A green flag shows through a window in each pole of a three-pole miniature circuit breaker that the contacts are open, 900,000 a year. It rides on a red contact lever, a 3 mm thick plate with a rim of 15.2 mm radius whose upper face lies 2 mm below the pole's middle plane (pole lying flat); a ribbed peg for a 1.6 mm hole stands 2.9 mm high on that face, 14.1 mm from the lever's pivot and 11° below straight forward. The window shows what lies 1.45 to 3.95 mm below the pivot in height, from 4.1 mm under the middle plane to 0.7 mm over it, behind a pane 16.5 mm in front of the pivot; when the contacts close, the lever turns 21° upward and its red rim, now 21° to 37° below forward, must fill the window instead.

Two colours on one moving lever are simplest as two mouldings, so the flag is a separate piece of PBT-GF30 V0, coloured right through and pressed onto the lever's peg.

Its face is an arc about the lever's pivot, from 19° to 3° below forward. The window takes up only about 14° to 5°, so green fills it with some tolerance. After the 21° turn the flag's lower edge is 2° above forward, out of sight, and leaves the window to the red rim. The face has a radius of 16.2 mm and so passes the pane with 0.3 mm to spare. It is 7.3 mm wide, which covers the 4.8 mm window with 0.7 mm over on one side and 1.8 mm on the other.

A single round peg would let the flag turn. The 0.95 mm thick face therefore hangs down over the lever's rim with a gap of 0.05 mm, and the rim keeps it straight.

CAD program (FreeCAD, mm):

```python
"""Flag."""

import FreeCAD as App
import Part
from FreeCAD import Vector

PLAY = 0.1
ROCKER_TOP = -2
LATCH_LOW = 1
FLAG_AT = App.Rotation(Vector(0, 0, 1), -11).multVec(Vector(14.1, 0, 0))
FLAG_PEG = 1.6
RIM_R = 15.2
FLAG_R = 16.2
GREEN = (-19, -3)

# Pressed on the rocker's peg; its face hangs over the rim, which keeps it from turning
inner = RIM_R + 0.05
top = LATCH_LOW - PLAY
points = [
    (12.5, ROCKER_TOP),
    (inner, ROCKER_TOP),
    (inner, -4.8),
    (FLAG_R, -4.8),
    (FLAG_R, 2.5),
    (inner, 2.5),
    (inner, top),
    (12.5, top),
]
profile = Part.Face(Part.makePolygon([Vector(r, 0, z) for r, z in points + points[:1]]))
start, end = GREEN
flag = profile.revolve(Vector(0, 0, 0), Vector(0, 0, 1), end - start)
flag.rotate(Vector(0, 0, 0), Vector(0, 0, 1), start)

peg_hole = Part.makeCylinder(FLAG_PEG / 2, top - ROCKER_TOP, FLAG_AT + Vector(0, 0, ROCKER_TOP))

result = flag.cut(peg_hole)
Part.show(result)
```
